In a colony-picking robot, two square agar trays lie side by side in a flat frame, each with 1 mm of total play in its pocket. A clamp at one outer corner of each tray must push it against the opposite walls and lock it there by hand; 80 are needed a year. Take the M5 clamping screw's centre as datum. With the tray centred, its two sides lie 14.5 mm and 10 mm away, meeting in an 8 mm corner radius, and the frame's edges lie 13 mm and 12.5 mm away on the opposite sides. The second tray's corner is the mirror image. The screw's knob is 16 mm across and 6 mm high, tightened to about 0.3 N m. Nothing may rise above the tray's rim, 12 mm over the frame, because pins sweep past. Cleaning is with mild detergent, and UV is used between runs.

The clamp is a flat L whose inner corner takes the tray's corner, with 25 mm of arm along each side. Its inside radius is 3 mm, smaller than the tray's 8 mm, so it bears on the straight sides and not on the curve.

A plain 7.5 mm hole round the 5 mm screw does the adjusting. It allows 1.25 mm of slide each way where the tray needs 0.5 mm, and the knob still covers the hole at full slide. The outer edges stand 11 mm from the hole's centre, so they stay inside the frame's edge wherever the clamp is locked.

Thickness follows from the rim: 5 mm plus the 6 mm knob makes 11 mm of the 12 available.

I laser-cut it from acrylic sheet. The knob presses with about 300 N on 157 mm², or 1.9 MPa, which is low. Both faces are alike, so the same piece turned over fits the mirrored corner. UV may yellow it in time.

The model, in CadQuery:

```python
"""Tray clamp."""

import cadquery as cq

TRAY = 245
TRAY_PITCH = 255
CLAMP_T = 5
KNOBS = (137, 260)

x, y = KNOBS[0] - TRAY / 2, KNOBS[1] - (TRAY_PITCH + TRAY) / 2
clamp = (
    cq.Workplane("XY")
    .polyline([(-11, -11), (x + 25, -11), (x + 25, y), (x, y), (x, y + 25), (-11, y + 25)])
    .close()
    .extrude(CLAMP_T / 2, both=True)
    .edges("|Z")
    .fillet(3)
    .faces(">Z")
    .workplane(origin=(0, 0, 0))
    .hole(7.5)
)

result = clamp
```
